- Job: the middle driving wheel on each side of a six-wheel robot.
- Tread: a rubber strip, 25 wide and 5 mm thick, is glued round it and must end up 136 mm across.
- Datum: the wheel's inboard face. The hub's pilot, 33.9 mm across, runs from 0 to 25 mm, where its flange begins.
- A ring 58 mm across and 11 mm long sits on the pilot against that flange, from 14 to 25 mm.
- Six M5 screws on a 47.6 mm circle come through flange and ring and reach to 2.5 mm from the datum.
- Load: up to 600 N on the floor, and 49 N m through the screws.
- The robot is at its mass limit, so every 100 g counts.
- Carpet, indoors. Two a year.

For two wheels I turn them from 6061-T6 bar. Rim, recess and bore are cut in one holding, so the tread runs true to the hub. The rim is 126 mm across, which with 5 mm of rubber all round gives 136.

Only the rim needs the full 25 mm width. The outboard side is recessed by 11 mm to 116 mm across, which leaves a 5 mm rim and a 14 mm web. The web's face is where the ring bears. The 34 mm bore fits over the hub's pilot.

The six screws thread straight into the web, with 11.5 mm of engagement. At 49 N m each carries 49 / (6 x 0.0238) = 343 N, which is little for M5.

Six 24 mm holes on an 84 mm circle take about 100 g out of each wheel. They lie between the screws in angle and leave 4 mm to the recess wall. Holes and threads are made in a jig after turning.

The part in FreeCAD (millimetres):

```python
"""Centre wheel."""

import math
import FreeCAD as App
import Part
from FreeCAD import Vector

BREAK = 0.5
WHEEL_W = 25
RIM_D, RIM_BORE, WEB_T, LIGHTENING_D = 126, 116, 14, 24
HUB_PILOT = 34
BOLT_CIRCLE = 47.6  # the usual six-hole wheel and sprocket pattern


def sin(angle):
    return math.sin(math.radians(angle))


def cos(angle):
    return math.cos(math.radians(angle))


def polar(radius, angle, about=(0, 0)):
    return about[0] + radius * cos(angle), about[1] + radius * sin(angle)


SIX_HOLES = [polar(BOLT_CIRCLE / 2, 30 + 60 * k) for k in range(6)]


def turned(profile):
    """The half section (radius, z) of a round piece, revolved about z."""
    points = [Vector(r, 0, z) for r, z in profile]
    face = Part.Face(Part.makePolygon(points + points[:1]))
    return face.revolve(Vector(0, 0, 0), Vector(0, 0, 1), 360)


def drill(part, spots, d):
    """Holes along z through the part."""
    return part.cut([Part.makeCylinder(d / 2, WHEEL_W + 2, Vector(x, y, -1)) for x, y in spots])


WHEEL_INSIDE = [(RIM_BORE / 2, WHEEL_W), (RIM_BORE / 2, WEB_T), (HUB_PILOT / 2 + BREAK, WEB_T), (HUB_PILOT / 2, WEB_T - BREAK), (HUB_PILOT / 2, 0)]

wheel = turned([(RIM_D / 2, 0), (RIM_D / 2, WHEEL_W)] + WHEEL_INSIDE)
wheel = drill(wheel, SIX_HOLES, 5)
wheel = drill(wheel, [polar(42, 60 * k) for k in range(6)], LIGHTENING_D)

result = wheel
Part.show(result)
```
